- End fitting for a control cable on the link of a support arm. It stops the sheath, leads the wire on to a lock pawl and seats the pawl's spring.
- Datum: middle of the link, level with the top edges of its two plates; X along the edges toward the tip, Y up, in mm.
- Plates: 5 thick, inner faces 23 apart, with an M3 thread in each top edge at X 0.
- Cable: comes from behind; sheath 4, wire 1.5.
- Pawl spring: 5 outside, lies round the wire and pushes with up to 10 N. Its seat is at (39.5, 6.2) and faces forward, 11.6° downward.
- Room: between the plates a moving spring rises 5 above the edges near X 0. Farther on it fills a radius of 13.5 round (36.5, −10.5).
- 120 a year.

The wire has to turn 11.6° between the sheath and the spring seat, inside a thin nose. A drill would need two set-ups for this, while powder printing makes it in one piece. The loads are small, so PA12 is enough.

A bridge 14 mm long and 36 mm wide stands on both plates. Its arch is 6.5 mm high and clears the moving spring by 1.5 mm. Each foot has a 3 mm floor for an M3 screw, with a way for the screw's head from above. On a bridge 35 mm wide this way would leave a wall of only 0.4 mm on the outer side, which is too thin for powder printing; at 36 mm that wall is 0.9 mm. The outer top edges are rounded by only 0.5 mm, because a radius of 2 mm would thin the wall to nothing at its rim.

The sheath ends in a socket 4.3 mm wide and 9 mm deep, 10.5 mm above the plates. It is bonded there, and the wire goes on through a 2.2 mm hole.

From there a nose, 5.2 mm high and 6.8 mm wide, follows the wire down to the spring seat. Its end is cut square to the wire, so the spring sits flat. The nose passes 0.9 mm above the spring's far end, which is why it isn't any deeper.

CAD program (FreeCAD, mm):

```python
"""Cable saddle. Bridges the link's plates over the spring and stops the sheath; its nose leads the wire on, and seats the pawl's spring. The origin is the link's pivot: the brief's datum lies at (106, 17) here, with its X turned 10.4° downward."""

import math
import FreeCAD as App
import Part
from FreeCAD import Vector

LEFT, RIGHT = 1, -1
SIDES = {LEFT: "left", RIGHT: "right"}
PLATE_T = 5
MIDDLE_Z = 11.5
LINK_EDGE = [(-12, 0, 0), (-3, -12, 0), (39, -24, 7), (54, -7.5, 20), (104, -12, 30), (122, -25, 12), (158, -25, 12), (172, -15, 12),
             (250, -26, 100), (287, -29.5, 4), (287, -12.5, 4), (214, -9.5, 30), (186, 2, 15), (169, 24.5, 7), (147, 24.5, 8), (133, 12, 12),
             (54, 26.5, 100), (-6, 24.5, 8)]
COVER_HOLE = 3.4
PAWL_AT = (165, 17.5)
WIRE_SLOPE = -22
PAWL_WIRE = 8.6
PAWL_LUG = (-2.5, 3)
PAWL_SPRING = dict(wire=0.6, outer=5, active_coils=10, free_length=22, fitted_length=14.5)  # 7 N when locked, 10 N when lifted
SADDLE_X, SADDLE_L, SADDLE_EYE = 106, 14, 10.5
SHEATH_D = 4
BOND = 0.3
SADDLE_FOOT, SADDLE_HEAD = LINK_EDGE[-3], LINK_EDGE[-2]
SADDLE_SLOPE = math.degrees(math.atan2(SADDLE_FOOT[1] - SADDLE_HEAD[1], SADDLE_FOOT[0] - SADDLE_HEAD[0]))
X, Y, Z = Vector(1, 0, 0), Vector(0, 1, 0), Vector(0, 0, 1)
SADDLE = App.Placement(Vector(SADDLE_X, SADDLE_HEAD[1] + (SADDLE_X - SADDLE_HEAD[0]) * math.tan(math.radians(SADDLE_SLOPE)), 0),
                       App.Rotation(Z, SADDLE_SLOPE))
PAWL = App.Placement(Vector(*PAWL_AT, 0), App.Rotation(Z, WIRE_SLOPE))
SPRING_SEAT = PAWL * App.Placement(Vector(PAWL_LUG[0] - PAWL_SPRING["fitted_length"], -PAWL_WIRE, 0), App.Rotation())
BACK = App.Placement(Vector(0, 0, 0), App.Rotation(Y, -90))


def outline(corners):
    """A face through corners (x, y, radius)."""
    points = [Vector(x, y, 0) for x, y, r in corners]
    ends, edges = [], []
    for k, p in enumerate(points):
        a, b = (points[k - 1] - p).normalize(), (points[(k + 1) % len(points)] - p).normalize()
        r, half = corners[k][2], a.getAngle(b) / 2
        ends.append((p + a * (r / math.tan(half)), p + (a + b).normalize() * (r / math.sin(half) - r), p + b * (r / math.tan(half)), r))
    for k, (start, middle, end, r) in enumerate(ends):
        edges.append(Part.LineSegment(ends[k - 1][2], start).toShape())
        if r:
            edges.append(Part.Arc(start, middle, end).toShape())
    return Part.Face(Part.Wire(edges))


WIRE_HOLE = 2.2
SHEATH_END = SADDLE.multVec(Vector(2, SADDLE_EYE, 0))
sheath_x, sheath_y = SADDLE.Rotation.multVec(X), SADDLE.Rotation.multVec(Y)
seat_x, seat_y = SPRING_SEAT.Rotation.multVec(X), SPRING_SEAT.Rotation.multVec(Y)
WIRE_KNEE = SHEATH_END + sheath_x * ((SPRING_SEAT.Base - SHEATH_END).dot(seat_y) / sheath_x.dot(seat_y))  # where the wire turns toward the pawl

w, inner = MIDDLE_Z + PLATE_T + 1.5, MIDDLE_Z - 1.5  # leaves walls of 0.9 beside the ways of the screws' heads
half = [(inner, 6.5, 1), (inner, 0, 0), (w, 0, 0), (w, 6.5, 0.5), (inner, 9, 3), (4.5, 9.5, 1), (3.5, SADDLE_EYE + 4, 2)]
wire = [SHEATH_END, WIRE_KNEE, SPRING_SEAT.Base]

# The nose, rounded about the wire's knee
nose_r = 5.2 / 2
knee_y = (sheath_y + seat_y) * (nose_r / (1 + sheath_y.dot(seat_y)))
nose_corners = [(wire[0] - sheath_y * nose_r, 0), (wire[1] - knee_y, 0), (wire[2] - seat_y * nose_r, 0),
                (wire[2] + seat_y * nose_r, 0), (wire[1] + knee_y, nose_r), (wire[0] + sheath_y * nose_r, 0)]
nose = outline([(p.x, p.y, r) for p, r in nose_corners])
nose.translate(Vector(0, 0, -3.4))
nose = nose.extrude(Vector(0, 0, 2 * 3.4))

# The bridge, with the screws' holes and the ways of their heads
bridge = outline([*half, *[(-z, y, r) for z, y, r in half[::-1]]])
bridge.translate(Vector(0, 0, -SADDLE_L / 2))
bridge = bridge.extrude(Vector(0, 0, SADDLE_L)).transformed(BACK.toMatrix())
for side in SIDES:
    z = side * (MIDDLE_Z + PLATE_T / 2)
    bridge = bridge.cut(Part.makeCylinder(COVER_HOLE / 2, 3, Vector(0, 0, z), Y))
    bridge = bridge.cut(Part.makeCylinder(3.1, SADDLE_EYE, Vector(0, 3, z), Y))
bridge = bridge.transformed(SADDLE.toMatrix())

saddle = bridge.fuse(nose).removeSplitter()

# The sheath's seat and the wire's way
saddle = saddle.cut(Part.makeCylinder(SHEATH_D / 2 + BOND / 2, SADDLE_L, wire[0], sheath_x * -1))
saddle = saddle.cut(Part.makeCylinder(WIRE_HOLE / 2, (wire[1] - wire[0]).Length + 0.5, wire[0], sheath_x))
saddle = saddle.cut(Part.makeCylinder(WIRE_HOLE / 2, (wire[2] - wire[1]).Length + 0.5, wire[2], seat_x * -1))

result = saddle
Part.show(result)
```
